- Job: hold a sonar up into its cradle from below, on the bow of an underwater vehicle.
- Datum: the sonar's axis, and the shoulder where its head meets its round body.
- Head: 100 mm wide, 76 mm high, corners rounded at 12 mm; it lies ahead of the shoulder. Body: 100 mm across, behind it.
- Cradle: its lower faces lie 7.2 mm below the axis. M4 bolts come down through them, 64 mm to each side, at 4 and 24 mm ahead of the shoulder. They end 38 mm below the axis, in lock nuts 5 mm high.
- Behind: the cradle's side walls come down from 5 mm aft of the shoulder, sloping away aft; the swinging joint's cheeks start at 7 mm.
- Load: the sonar's 1.9 kg, or 19 N, pointing up to 60° down, so it also tries to slide out forward.
- The sonar's plastic case must not be dented.
- Wet, and removed when the sonar is changed. Two a year.

A sonar that points steeply down must be stopped from sliding as well as carried. Its body is taller than its head, so a band round the lower half of the head also catches the shoulder: the band's aft edge is 0.2 mm from it.

The band is 32 mm long with a 6 mm wall. It has 0.05 mm of play under the head, where it bears, and 0.25 mm at each side, so the corners stay free as it comes up. Tightened further, its floor bends and the sides swing in: about 10 N on each side's bolts closes the 0.25 mm. To spare the case, turn the nuts only until the sonar no longer shifts; being lock nuts, they stay there.

Ears on both sides, 142 mm over all, take the four M4 bolts in 4.5 mm holes. Their tops lie 8.8 mm below the axis, 1.6 mm short of the cradle, so the bolts pull on the sonar and not on a closed joint. Their undersides, 32 mm below the axis, leave 6 mm of each bolt for its nut. The ears end 4 mm behind the shoulder, clear of the cradle's walls and the cheeks.

Solid PETG suits two a year and is kind to the case. Printed on its edge, the layers run round the sonar, along the pull.

The model, in FreeCAD:

```python
"""Sonar strap. x runs aft and z up from the swinging joint's pivot: the shoulder lies at x = -40, the sonar's axis at z = 12."""

import FreeCAD as App
import Part
from FreeCAD import Vector

PORT = -1
STARBOARD = 1
SIDES = (PORT, STARBOARD)
CLEAR = {3: 3.4, 4: 4.5, 5: 5.5}
SONAR_D, SONAR_AXIS, SONAR_HEAD, SONAR_CORNER = 100, 12, (100, 76), 12
SONAR_NECK = -40
CRADLE_FRONT = -72
CRADLE_WALL = 6
CRADLE_SPLIT, CRADLE_GAP, CRADLE_EAR = 4, 1.6, (36, 142, 48)
CRADLE_PLAY = (0.5, 0.1)  # across the head, and where the strap bears
CRADLE_BOLTS, CRADLE_BOLT_Y, CRADLE_BOLT_SEAT = (-64, -44), 64, 14


def slab(x, z, length, width, height, r):
    """A block from x aft, centred on y = 0 and z, with its edges along x rounded."""
    box = Part.makeBox(length, width, height, Vector(x, -width / 2, z - height / 2))
    return box.makeFillet(r, [e for e in box.Edges if e.BoundBox.XLength > length / 2])


def sonar_block(x, length, grow=0, play=(0, 0)):
    width = SONAR_HEAD[0] + 2 * grow + play[0]
    height = SONAR_HEAD[1] + 2 * grow + play[1]
    return slab(x, SONAR_AXIS, length, width, height, SONAR_CORNER + grow)


CRADLE_BOLT_AT = [Vector(x, side * CRADLE_BOLT_Y, CRADLE_BOLT_SEAT) for x in CRADLE_BOLTS for side in SIDES]


def cradle_band():
    """The band round the sonar's head, with an ear on each side."""
    length = SONAR_NECK - CRADLE_FRONT
    band = sonar_block(CRADLE_FRONT, length, CRADLE_WALL)
    band = band.fuse(slab(CRADLE_FRONT, CRADLE_SPLIT, *CRADLE_EAR, 2)).removeSplitter()
    band = band.cut(sonar_block(CRADLE_FRONT, length, play=CRADLE_PLAY))
    band = band.cut(sonar_block(SONAR_NECK, length, 1))
    for seat in CRADLE_BOLT_AT:
        band = band.cut(Part.makeCylinder(CLEAR[4] / 2, CRADLE_EAR[2] + 1, seat, Vector(0, 0, -1)))
    return band


def make_sonar_strap():
    upper_half = Part.makeBox(100, 200, 100, Vector(CRADLE_FRONT - 10, -100, CRADLE_SPLIT - CRADLE_GAP / 2))
    strap = cradle_band().cut(upper_half)
    sonar = Part.makeCylinder(SONAR_D / 2 + 0.3, CRADLE_WALL, Vector(SONAR_NECK - 0.2, 0, SONAR_AXIS), Vector(1, 0, 0))
    return strap.cut(sonar).removeSplitter()


result = make_sonar_strap()
Part.show(result)
```
